A satellite antenna stands on a thin mast beside the battery cover of a spraying drone. This part holds the mast upright on the deck.

- Deck: flat plate 1.5 mm thick, with one 4.5 mm hole on the mast's axis, open from below. The plate's edge is 15 mm from that axis on the outer side.
- Mast: laminate rod, 4 mm, 105 mm long, not to be threaded or drilled.
- The antenna's middle must stand about 130 mm above the deck, and 45 mm inward there is the cover's rim.
- Load: allow a 5 N knock sideways at the antenna.
- Vibration, rain and spray.
- 240 a year.

The rod may not be drilled, so it is glued into a socket 14 mm deep, three and a half times its diameter. The bore is 4.1 mm and leaves 0.05 mm all round for glue. One M4 screw from below holds the foot to the deck, in a thread 9 mm deep, and 7 mm of solid metal stays between the two holes.

A knock of 5 N at 130 mm tips the foot with 0.65 N m. A base of 26 mm keeps 2 mm inside the plate's edge and limits the pull on the screw to about 0.65 N m / 13 mm = 50 N.

From the 3 mm flange the shape tapers to an 11 mm post and narrows again to 7 mm at the top, 30 mm above the deck. Everything is round about one axis, so it is turned from 6061 bar, with the thread tapped from below, and anodised.

The part in CadQuery (millimetres):

```python
"""Mast foot."""

import cadquery as cq

MAST_D = 4
MAST_FOOT_D = 26
MAST_FOOT_H = 30
MAST_POST_D = 11
MAST_SEAT = 14
MAST_FOOT_THREAD, MAST_GLUE = 9, 0.1


def turned(profile):
    """Makes a body of revolution from (radius, height) corners."""
    return cq.Workplane("XZ").polyline(profile).close().revolve(360, (0, 0), (0, 1))


MAST_FOOT_SIDE = [(MAST_FOOT_D / 2, 0), (MAST_FOOT_D / 2, 3), (MAST_POST_D / 2, 7), (MAST_POST_D / 2, MAST_FOOT_H - 5), (MAST_D / 2 + 1.5, MAST_FOOT_H)]

foot = (
    turned([(0, 0), *MAST_FOOT_SIDE, (0, MAST_FOOT_H)])
    .cut(cq.Workplane("XY").circle(2).extrude(MAST_FOOT_THREAD))
    .cut(cq.Workplane("XY", origin=(0, 0, MAST_FOOT_H)).circle((MAST_D + MAST_GLUE) / 2).extrude(-MAST_SEAT))
)

result = foot
```
